A robot arm's joint housing, 140 mm outside with a 6 mm wall, ends in a rim that slopes at 19°, rising toward +x, and needs a light cover over the electronics in it. From the point where the joint's axis crosses the rim's plane, three M4 standoffs end 35.6 mm up, on a 58 mm radius at 60°, 180° and 300° from +x; cables reach 40 mm up, and a push button's stem ends at 44.6 mm at (−45, −10), to be pressed through a rubber boot that needs a 7 mm hole. A foam gasket on the rim is 1.35 mm thick when pressed, people knock against the arm and handle it, no screw head may stand out, and the run is 180 a year for five years.

Nine hundred pieces over five years justify a simple mould, and PC-ABS stands up to knocks. The shell is 2.5 thick. It closes 46 above the datum, just over the button's stem.

Everything is drawn in one direction, along the joint's axis, with 1° of draft. The mould parts along the slanted rim, so it needs no slides.

Three seats, 3.4 thick, rest on the standoffs. Above each is a well 7 deep, so an M4 head 4 high lies 3 below the top. The wells run out 3 toward the edge.

Between its three screws the open rim could bow and leave the gasket loose. An outer bead, 2.5 proud and 7 high, thickens the wall there to about 5. It has a small point toward +x. The top edge is rounded R6 for people who bump into it, and the boot sits in a 7 mm hole over the button.

The model, in CadQuery:

```python
"""Arm cap. The origin lies on the joint's axis, 49 below the point where the axis crosses the rim's plane; z points up to the cap's closed top."""

import math
import cadquery as cq

CLEARANCE = {3: 3.4, 4: 4.5, 5: 5.5, 6: 6.6, 8: 9, 10: 11}  # ISO 273, medium
GASKET_T = 1.35
BOARD_T = 1.6
BOOT_D = 7
STANDOFF_ANGLES = (60, 180, 300)
CAP_DRAFT = math.tan(math.radians(1))


class JointSize:
    """The sizes of an arm joint; pick chooses between those of J1 to J3 and those of J4 to J6."""

    def __init__(j, pick):
        # outside
        j.d = pick(140, 90)
        j.end, j.top = pick(-84, -54), pick(95, 70)
        j.rim, j.slant = pick(49, 35), pick(19, 15)  # the slanted joint with the cap
        j.bead, j.bead_h, j.cap_wall, j.cap_edge = 2.5, pick(7, 5), pick(2.5, 2), pick(6, 3.5)
        j.nib, j.notch = pick(4, 3), pick(3, 2.4)  # the bead's point toward +x; how far each screw's well runs out into the cap's edge
        # output bearing and its clamp ring
        j.cross_w = pick(16, 10)
        j.clamp_t = pick(6, 5)
        j.hub_lip = pick(4, 3)
        # strain wave cup set, size 32 or 17
        j.spline_w, j.cup_l = pick(14, 6.5), pick(24, 21.5)
        j.web_t, j.casing_t = pick(14, 9), 4
        # board and cap fixings
        j.post_m, j.post_r, j.post_l, j.cap_post_l = pick(4, 3), pick(58, 36), pick(75, 45), 10
        j.cap_seat_t = 3.4
        j.well = pick(4.5, 3.5)
        j.release = pick((-45, -10), (-29, -8))
        # heights along the axis, from the output to the cap
        j.cross = j.end + j.clamp_t
        j.boss = j.cross + j.cross_w + j.hub_lip
        j.spline = j.boss + j.cup_l
        j.web = j.spline + j.spline_w
        j.floor = j.web + j.web_t
        j.board = j.floor + j.casing_t + j.post_l
        j.cap_seat = j.board + BOARD_T + j.cap_post_l


ARM = JointSize(lambda large, small: large)


def at_angles(angles, r, z):
    return cq.Workplane("XY").workplane(offset=z).polarArray(r, angles[0], 360, len(angles))


def rim_plane(j, lift=0):
    lean = math.radians(j.slant)
    plane = cq.Plane(
        origin=(0, 0, j.rim),
        xDir=(math.cos(lean), 0, math.sin(lean)),
        normal=(-math.sin(lean), 0, math.cos(lean)),
    )
    return cq.Workplane(plane).workplane(offset=lift)


def cap_section(j, r, top):
    """Of radius r at the middle of the rim, with the mould's draft."""
    return (
        cq.Workplane("XZ")
        .polyline([(0, 0), (r + CAP_DRAFT * j.rim, 0), (r - CAP_DRAFT * (top - j.rim), top), (0, top)])
        .close()
    )


def well_plan(j, r, z, run):
    """Round each cap screw, and run out that far toward the cap's edge."""
    return at_angles(STANDOFF_ANGLES, j.post_r + run / 2, z).slot2D(run + 2 * r, 2 * r)


def cap_skin(j):
    brim = (j.d / 2 + j.bead) / math.cos(math.radians(j.slant))
    bead = (
        cap_section(j, j.d / 2 + j.bead, j.top)
        .revolve(360, (0, 0, 0), (0, 1, 0))
        .cut(rim_plane(j, GASKET_T + j.bead_h).rect(2 * j.d, 2 * j.d).extrude(j.d))
        .faces(">Z")
        .edges()
        .fillet(j.bead - 1)
    )
    nib = (
        rim_plane(j)
        .polyline([(brim - 3, -j.nib - 3), (brim + j.nib, 0), (brim - 3, j.nib + 3)])
        .close()
        .extrude(GASKET_T + j.cap_wall)
    )
    wells = well_plan(j, j.well, j.cap_seat + j.cap_seat_t, j.notch).extrude(j.top - j.cap_seat, taper=-1)
    screw_holes = (
        at_angles(STANDOFF_ANGLES, j.post_r, j.cap_seat)
        .circle(CLEARANCE[j.post_m] / 2)
        .extrude(j.cap_seat_t)
    )
    boot_hole = (
        cq.Workplane("XY", origin=(*j.release, j.top))
        .circle(BOOT_D / 2)
        .extrude(-j.cap_wall)
    )
    return (
        cap_section(j, j.d / 2, j.top)
        .revolve(360, (0, 0, 0), (0, 1, 0))
        .faces(">Z")
        .edges()
        .fillet(j.cap_edge)
        .union(bead.union(nib))
        .cut(rim_plane(j, GASKET_T).rect(2 * j.d, 2 * j.d).extrude(-j.d))
        .cut(wells)
        .cut(screw_holes)
        .cut(boot_hole)
    )


def cap_hollow(j):
    wells = well_plan(j, j.well + 1.6, j.cap_seat, j.d / 2 - j.post_r).extrude(j.top - j.cap_seat, taper=-1)
    return (
        cap_section(j, j.d / 2 - j.cap_wall, j.top - j.cap_wall)
        .revolve(360, (0, 0, 0), (0, 1, 0))
        .faces(">Z")
        .edges()
        .fillet(j.cap_edge - j.cap_wall)
        .cut(wells)
    )


def make_cap(j):
    return cap_skin(j).cut(cap_hollow(j))


result = make_cap(ARM)
```
